A hand truck's axle rod needs a housing across the frame. Datum is the truck's mid-plane.

- The rod is 15.875 mm in diameter. It is greased, slid in after the frame is coated, and must come out again for service.
- The housing is held by two 5 mm steel side plates whose outer faces are 127 mm from the mid-plane.
- The frame's uprights reach out to 152.4 mm, and the wheels overlap them in side view. Keep at least 10 mm between wheel and upright.
- A 2 mm washer, with 0.4 mm free at each face, sits between the housing's end and the wheel hub. The hub is flush with the tyre's side.

Each wheel carries 492 N, centred 195.5 mm from the mid-plane. The operator also braces a foot against the housing when tipping the truck. One per truck, 500 a year.

One straight tube does three jobs here: it holds the rod, stops the wheels inward with its ends, and gives the foot something round to push on.

It is sawn from drawn steel tube, 25.4 mm outside with a 4.6 mm wall. The bore comes out at 16.2 mm, a slip fit of about 0.3 mm on the greased rod without any boring. The bore is plugged during powder coating so that the fit survives.

The length is 322 mm, so each end is 161 mm from the mid-plane. Even with the washer pushed hard against it, the wheel stays 10.6 mm from the upright.

Bending is greatest at the side plates: 492 × 71 = 35 N·m on a section modulus of 1,343 mm³ gives 26 MPa, if the tube takes it all. Mild steel S235 is ample and welds readily to the plates.

The part in CadQuery (millimetres):

```python
"""Axle channel."""

import cadquery as cq

TUBE_D = 25.4
TUBE_R = TUBE_D / 2
CHANNEL_L = 322
CHANNEL_WALL = 4.6  # drawn tube 1 x 0.180 in, a slip fit on the greased rod

result = (
    cq.Workplane("XY")
    .circle(TUBE_R)
    .circle(TUBE_R - CHANNEL_WALL)
    .extrude(CHANNEL_L / 2, both=True)
)
```
